We need a cover that closes the underside of a servo and supports its circuit board. Millimetres from the centre of the servo's base.

The frame above has a 40.5 × 20.2 outline at the seam, z 5.5, and a rebate 0.6 inside it, up to z 6.2. Its screw columns end there too; two ribs, outward from x ±7.3 at y 6, reach z 4.05.

Four 2 mm screws at 14.8 × 35 clamp the case. Their 3.5 × 1.25 heads bear at z 1.3.

The board, 16.8 wide, runs from y −18.2 to 17.6 at z 2.9, with parts beneath; its corners are notched to 2.15 inward of the screws. A 17 mm motor at y −10.15 ends at z 4.6. A rubber grommet, 5.8 × 3, crosses the +y wall at z 4.6; the frame's half of its opening ends at z 5.95.

The host's opening is 41 × 20.7. Quantity: 30,000 a year.

The screws' pull must not bend the floor or load the board. Each screw therefore passes through a post that rises to z 6.2 and meets the frame's column. Beside the motor the posts are hollowed, 0.25 mm clear of the can.

Recesses 1.3 mm deep in the four corners take the screw heads. Ledges at z 2.75 lie 0.15 mm under the board and leave the 1.2 mm floor free below its parts.

A lip 0.7 mm high enters the frame's rebate with 0.15 mm of play, so the seam overlaps. The bottom edge is bevelled, which also helps the servo into its opening.

The notch for the grommet starts at z 3.25. With the frame's half it is 2.7 mm high, so the 3 mm rubber is squeezed.

The cover is injection moulded in PA6-GF30 in a plain two-part mould, since every feature draws along z.

CAD program (CadQuery, mm):

```python
"""Bottom cover."""

import math
import cadquery as cq

LENGTH, WIDTH, CORNER_R = 40.5, 20.2, 0.5  # at the lower seam; the standard servo's cut-out is 41 x 20.7
DRAFT, STEP_DRAFT = 0.6, 1.0
BASE_INSET, BEVEL_TOP = 1.3, 3.4
LOW_SEAM = 5.5
SCREW_PITCH = (14.8, 35.0)
RECESS_X, RECESS_Y, RECESS_R, RECESS_H = 4.9, 15.0, 2.0, 1.3
LEAD_Z = 4.6
WALL = 1.2
LIP_INSET = 0.6
LIP_H = 0.7
LIP_PLAY = 0.15
LIP_LEAD_IN = 0.2
COVER_RIM = 1.3
COVER_POST_R = 1.9
SCREW_HOLE_D = 2.2
LEAD_IN = 0.3
CAN_CLEAR = 0.25
HOLD_RIB_X, HOLD_RIB_Y, BOARD_PLAY = 7.3, 6.0, 0.15


class Teeth:
    def __init__(self, count, module, shift, thinning):
        self.count, self.module, self.shift, self.thinning = count, module, shift, thinning


# only the counts and modules matter here: they set the distances between the shafts, and so the motor's place
MOTOR_PINION, WHEEL_1 = Teeth(11, 0.3, 0.35, 0.02), Teeth(48, 0.3, -0.42, 0.045)
PINION_3, OUTPUT_WHEEL = Teeth(17, 0.4, 0, 0.03), Teeth(40, 0.4, 0, 0.02)
END_PLAY = 0.1
OUTPUT_Y = 10.1
MOTOR_D = 17.0
BOARD_Z = 2.9
GROMMET_W = 5.8
NOTCH_H = 2.7  # 0.3 less than the grommet, which squeezes the 1.64 of rubber above and below its 1.36 slot for the wires by 18%


def centres(pinion, wheel):
    return pinion.module * (pinion.count + wheel.count) / 2


def lean(height, draft=DRAFT):
    return height * math.tan(math.radians(draft))


def half_size(z):
    """Half the case's width and length at a height; it is widest at the lower seam."""
    taper = lean(z - LOW_SEAM)
    return WIDTH / 2 - taper, LENGTH / 2 - taper


CENTRE_Y = OUTPUT_Y - centres(PINION_3, OUTPUT_WHEEL)
MOTOR_Y = CENTRE_Y - centres(MOTOR_PINION, WHEEL_1)
LOW_JOINT = LOW_SEAM + LIP_H
LEDGE_TOP = BOARD_Z - BOARD_PLAY
END_WALL_Y = half_size(LOW_SEAM)[1]


def level(z):
    return cq.Workplane("XY", origin=(0, 0, z))


def rounded_rect(width, height, radius):
    return cq.Sketch().rect(width, height).vertices().fillet(radius)


def case_outline(z, inset=0.0):
    x, y = half_size(z)
    return rounded_rect(2 * (x - inset), 2 * (y - inset), CORNER_R)


def raised(sketch, z):
    return sketch.moved(cq.Location(cq.Vector(0, 0, z)))


def corner_pads(z, height, reach, radius):
    """Four blocks that stand `reach` inward of the case screws and run out through the corners."""
    size = 4 * reach
    return (
        level(z)
        .rarray(SCREW_PITCH[0] + size - 2 * reach, SCREW_PITCH[1] + size - 2 * reach, 2, 2)
        .placeSketch(rounded_rect(size, size, radius))
        .extrude(height)
    )


def screw_slots(z, height, width):
    """Beside the motor there is no room for a wall round the case screws: their holes open toward it."""
    x, y = SCREW_PITCH[0] / 2, -SCREW_PITCH[1] / 2
    dx, dy = -x, MOTOR_Y - y
    return (
        level(z)
        .center(x + dx / 4, y + dy / 4)
        .slot2D(math.hypot(dx, dy) / 2 + width, width, math.degrees(math.atan2(dy, dx)))
        .extrude(height)
        .mirror("YZ", (0, 0, 0), union=True)
    )


cover = (
    cq.Workplane("XY")
    .placeSketch(
        case_outline(LOW_SEAM, BASE_INSET),
        raised(case_outline(LOW_SEAM, lean(LOW_SEAM - BEVEL_TOP)), BEVEL_TOP),
        raised(case_outline(LOW_SEAM), LOW_SEAM),
    )
    .loft(ruled=True)
)

# Lip, hollow, and the ledges under the board
lip = (
    level(LOW_SEAM)
    .placeSketch(case_outline(LOW_SEAM, LIP_INSET + LIP_PLAY))
    .extrude(LIP_H, taper=STEP_DRAFT)
    .faces(">Z")
    .edges()
    .chamfer(LIP_LEAD_IN)
)
hollow = (
    cq.Workplane("XY")
    .placeSketch(
        raised(case_outline(LOW_JOINT, WALL + BASE_INSET / 2), WALL),
        raised(case_outline(LOW_JOINT, COVER_RIM + lean(LOW_JOINT - LEDGE_TOP)), LEDGE_TOP),
        raised(case_outline(LOW_JOINT, COVER_RIM), LOW_JOINT),
    )
    .loft(ruled=True)
)
x = half_size(LOW_SEAM)[0] - BASE_INSET
ledge_h = LEDGE_TOP - WALL
hold_ribs = (
    level(WALL)
    .pushPoints([(-x, HOLD_RIB_Y), (x, HOLD_RIB_Y)])
    .rect(2 * (x - HOLD_RIB_X), WALL)
    .extrude(ledge_h)
)
ledges = (
    corner_pads(WALL, ledge_h, SCREW_PITCH[0] / 2 - RECESS_X + WALL, RECESS_R + WALL)
    .union(hold_ribs)
    .intersect(level(WALL).placeSketch(case_outline(LOW_JOINT, WALL)).extrude(ledge_h))
)
cover = cover.union(lip).cut(hollow).union(ledges)

# Posts that carry the screws' pull up to the middle case's columns
post_h = LOW_JOINT - LEDGE_TOP
posts = (
    corner_pads(LEDGE_TOP, post_h, COVER_POST_R, COVER_POST_R)
    .intersect(
        level(LEDGE_TOP)
        .placeSketch(case_outline(LOW_SEAM, LIP_INSET + LIP_PLAY + LEAD_IN))
        .extrude(post_h)
    )
    .cut(level(LEDGE_TOP).center(0, MOTOR_Y).circle(MOTOR_D / 2 + CAN_CLEAR).extrude(post_h))
    .cut(screw_slots(LEDGE_TOP, post_h, SCREW_HOLE_D + END_PLAY))
)
cover = cover.union(posts)

# Corner recesses for the screw heads, and the notch for the grommet
recesses = (
    cq.Workplane("XY")
    .rarray(2 * RECESS_X + WIDTH / 2, 2 * RECESS_Y + WIDTH / 2, 2, 2)
    .placeSketch(rounded_rect(WIDTH / 2, WIDTH / 2, RECESS_R))
    .extrude(RECESS_H, taper=STEP_DRAFT)
)
screw_holes = cq.Workplane("XY").rarray(*SCREW_PITCH, 2, 2).circle(SCREW_HOLE_D / 2).extrude(LOW_JOINT)
notch = (
    level(LEAD_Z - NOTCH_H / 2)
    .center(0, END_WALL_Y)
    .box(GROMMET_W, 3 * WALL, LOW_JOINT, centered=(True, True, False))
)
result = cover.cut(recesses).cut(screw_holes).cut(notch)
```
